- Lets a pump piston slide on a tilted, fixed plate. 18 per product, 21,600 a year.
- Datum: centre of the piston's ball; heights run toward the plate.
- Piston: 19 mm ball on a 12.6 mm neck, swinging 16° each way. Oil at piston pressure comes through the ball.
- Plate: hardened and flat, at height 13.
- Hold-down plate: 5 mm thick, 27.5 mm holes, its upper face at height 8. It presses each shoe toward the plate with 120 N. The shoe wanders about 1 mm each way in its hole.
- Neighbouring shoes: centres at least 32.8 mm apart.
- Thrust: a 24 mm piston at 343 bar gives 15.5 kN, or 16.1 kN square to the tilted plate.
- Sliding speed 9.8 m/s, in mineral oil.
- On the suction stroke the shoe must pull the piston back.

No bronze would last with 16.1 kN rubbing at 9.8 m/s, so oil has to carry most of it. A 4 mm hole feeds the sole, and a slot takes the oil out to a ring groove of 10.5 mm radius. A second groove, from 13 mm, is vented to the case. Full pressure inside and falling pressure across the land between them act like 432 mm²: × 34.3 MPa = 14.8 kN, or 92% of the thrust. The remaining 8% keeps the shoe down on its film.

The shoe is turned from CuAl10, which runs well on hardened steel and is soft enough to swage. Its skirt closes 4.5 mm past the ball's centre, leaving a 16.8 mm mouth that the 19 mm ball cannot leave. The neck can swing about 20°.

The flange is 31 mm across, which leaves 1.8 mm between neighbours. The 23 mm body has 2.25 mm all round in the hold-down plate's hole.

The part in CadQuery (millimetres):

```python
"""Shoe."""

from math import sqrt
import cadquery as cq

BALL_R = 9.5
SHOE_R, SKIRT_R, SKIRT, SHOE_FLANGE, SOLE = 15.5, 11.5, 4.5, 8, 13  # heights from the ball's centre


def leg(hypotenuse, side):
    return sqrt(hypotenuse**2 - side**2)


SOCKET_R = BALL_R + 0.03
SHOE_BACK = [(SKIRT_R, 0), (SKIRT_R, SHOE_FLANGE), (SHOE_R, SHOE_FLANGE), (SHOE_R, SOLE)]
SHOE_GROOVES, SHOE_SLOTS = [(0, 5), (9, 10.5), (13, 14.5)], [(4, 9.7), (13.8, 16.5)]  # radii
SHOE_GROOVE_W, SHOE_GROOVE_DEPTH, SHOE_HOLE = 1.5, 0.5, 4

# the skirt is swaged round the ball
lip = leg(SOCKET_R, SKIRT)
result = (
    cq.Workplane("XZ")
    .moveTo(0, SOCKET_R)
    .threePointArc((SOCKET_R, 0), (lip, -SKIRT))
    .lineTo(lip + 2, -SKIRT)
    .polyline([*SHOE_BACK, (0, SOLE)], includeCurrent=True)
    .close()
    .revolve(360, (0, 0, 0), (0, 1, 0))
)

for inner, outer in SHOE_GROOVES:
    ring = (
        cq.Workplane("XZ")
        .moveTo(inner, SOLE - SHOE_GROOVE_DEPTH)
        .rect(outer - inner, SHOE_GROOVE_DEPTH, centered=False)
        .revolve(360, (0, 0, 0), (0, 1, 0))
    )
    result = result.cut(ring)

for inner, outer in SHOE_SLOTS:
    slot = (
        cq.Workplane("XY")
        .box(outer - inner, SHOE_GROOVE_W, SHOE_GROOVE_DEPTH, centered=(False, True, False))
        .translate((inner, 0, SOLE - SHOE_GROOVE_DEPTH))
    )
    result = result.cut(slot)

result = result.cut(cq.Workplane("XY").circle(SHOE_HOLE / 2).extrude(SOLE))
```
